An 8 mm air hose runs along a 60 mm carbon tube on a fast-moving robot forearm and has to be held beside it. A steel band, 12 mm wide and 0.8 mm thick, already goes round the tube at each holding point to secure another fitting on the opposite side, and is to hold this piece too. Another link passes 3 mm from the tube's flanks, square to the side where the hose lies; the cell is wet at times, and 200 pieces are needed a year.

The passing link leaves no room at the flanks, so the clip keeps within the tube's own 60 mm width and grows only outward, to 43 mm from the tube's axis. Its back is cut to the tube's 30 mm radius, so it sits without rocking.

The existing band passes through a curved slot of 1.4 by 12.8 mm, with 3 mm of nylon between it and the tube at the middle. No screw or glue is needed, and nothing is drilled in the carbon. Outside the slot, an 8 mm groove with a mouth of about 6 mm lets the hose snap in by hand and come out for replacement.

PA12 is tough and stands water. The lips of the mouth are about 10 mm thick and hardly give, so it is the hose that squeezes as it goes in. Powder printing makes the curved slot directly; a mould with a curved core would not pay back on 200 small pieces a year.

The model, in CadQuery:

```python
"""Hose clip. The tube's axis is z, and the hose lies on the +X side. Nothing stands out past the tube's flanks, at y = -30 and 30, where another link passes."""

import cadquery as cq

TUBE_D = 60
SADDLE_W = 20
SADDLE_OUTLINE = ((17, 24.7), (21, 30), (43, 13))
BAND_W = 12
BAND_T = 0.8
BAND_LIFT = 3
BAND_SLOT = (BAND_T + 0.6, BAND_W + 0.8)
HOSE_D, HOSE_AT = 8, 40.5


def band_path(inner, outer):
    """The band's way round the tube. It stands off by BAND_LIFT at the middle of the clip, and as far on the opposite side, over the other fitting."""
    return (
        cq.Sketch()
        .slot(2 * BAND_LIFT, TUBE_D + 2 * outer)
        .slot(2 * BAND_LIFT, TUBE_D + 2 * inner, mode="s")
    )


tube = cq.Workplane("XY").circle(TUBE_D / 2).extrude(SADDLE_W / 2, both=True)
hose = cq.Workplane("XY").center(HOSE_AT, 0).circle(HOSE_D / 2).extrude(SADDLE_W / 2, both=True)
band_slot = (
    cq.Workplane("XY")
    .placeSketch(band_path(0, BAND_SLOT[0]))
    .extrude(BAND_SLOT[1] / 2, both=True)
)

clip = (
    cq.Workplane("XY")
    .polyline([(x, -y) for x, y in SADDLE_OUTLINE] + list(reversed(SADDLE_OUTLINE)))
    .close()
    .extrude(SADDLE_W / 2, both=True)
    .cut(tube)
    .cut(hose)
    .cut(band_slot)
)

result = clip
```
